Four of these hang below a robot's base plate and guide its floating bumper, so we need 400 a year.

All heights are below the plate's underside. There is an M6 thread through the 4.76 mm plate on the post's axis. The bumper's steel hanger runs from 40.83 to 45.59 mm down. It has a slot 15 mm wide with 90° ends, made for a 10 mm round post. Leave 1.5 mm free above the hanger and 1.5 mm below it; an acetal washer, 10.3 mm bore, fills one of the two gaps. A separate steel washer will close the lower end.

Near the plate, the tip of another M3 screw comes down 2 mm, its axis 9.4 mm from yours.

The bumper slides 10 mm and can be pushed with 300 N from any side. Allow 100 N across one post at the hanger. Indoors, with dust and some damp.

This is a stepped round part with one true diameter, so I turn it from free-cutting steel bar of 17.46 mm and blacken it. A 6.6 mm bore lets one M6 screw run from below, through washer and post, into the base plate.

The neck is 10 mm in diameter and 7.76 mm long: the hanger's 4.76 plus 1.5 above and below. The whole post is therefore 47.09 mm long. Above the neck the full bar remains, wider than the 15 mm slot, and forms the upper shoulder.

The top 8 mm is reduced to 14 mm. The full bar would foul the M3 screw's tip; this clears it by 0.9 mm.

The hanger pushes 43 mm below the plate, so 100 N tilts the post with 4.3 N m. At 4 N m the screw clamps with about 3.3 kN, and the 14 mm face starts to open only at about 7 N m.

The part in CadQuery (millimetres):

```python
"""Bumper post. It stands on its lower end at z = 0; the base plate's underside is at z = 47.09."""

import cadquery as cq

PLATE = 4.76
THICK = 6.35
CLEAR = {3: 3.4, 4: 4.5, 5: 5.5, 6: 6.6}  # clearance holes
LEAD_IN = 0.4
BASE_Z = 121
BASE_UNDER = BASE_Z - PLATE
LIP_Z = 77
SLIDER_D = 10
SLIDER_BODY_D = 17.462
SLIDER_TOP_D, SLIDER_TOP = 14, 8  # leaves room for the M3 screw's tip
GLIDE_T = 1.5
LIP_UNDER = LIP_Z - THICK
SLIDER_FOOT = LIP_UNDER - GLIDE_T


def slider_section():
    pin, body, end = SLIDER_D / 2, SLIDER_BODY_D / 2, SLIDER_TOP_D / 2
    step, top, c = PLATE + 2 * GLIDE_T, BASE_UNDER - SLIDER_FOOT, LEAD_IN
    return [
        (pin - c, 0),
        (pin, c),
        (pin, step),
        (body - c, step),
        (body, step + c),
        (body, top - SLIDER_TOP - body + end),
        (end, top - SLIDER_TOP),
        (end, top - c),
        (end - c, top),
    ]


section = slider_section()
post = (
    cq.Workplane("XZ")
    .polyline([(CLEAR[6] / 2, 0), *section, (CLEAR[6] / 2, section[-1][1])])
    .close()
    .revolve(360, (0, 0), (0, 1))
)

result = post
```
